Behind each picture in a locket there is a hollow dome. Something has to fill it enough to keep the picture flat and its clear cover in place.

- The cover is a film disc, 13.7 mm across. It rests behind a lip with a 13 mm window, and has to stay pressed against that lip.
- Above the film, the dome leaves 0.73 mm at the film's edge and 1.84 mm in the middle.
- Four pegs stand round the film, their inner sides 6.9 mm from the centre.
- The wearer takes the part out through the window and puts it back, by hand and with a pin, whenever the picture is changed.
- It lies against paper and silver plate, and is fitted after all hot work.
- Two per locket: 40,000 a year.

A spring that also fills a hollow, and folds through a window smaller than itself, is most simply a piece of soft foam. A plain disc is enough, cut with a steel-rule die.

Its diameter is 13.7 mm, the same as the film, so it backs the film right to the edge and keeps 0.05 mm from the pegs.

The thickness follows from the dome. At the edge there is 0.73 mm of room; a 1 mm disc is squeezed there by about a quarter, all the way round. That pushes the film against the lip exactly where the lip is. In the middle the dome is deeper and the foam lies free, so the picture is not bulged toward the window.

The wearer bows the disc to get it in or out, and it springs flat by itself.

CAD program (OpenSCAD, mm):

```openscad
// Backing.

$fn = 96;

INSERT_D = 13.7;
BACKING_T = 1;  // free; the dome squeezes its edge by a quarter
thickness = BACKING_T;

cylinder(d = INSERT_D, h = thickness);
```
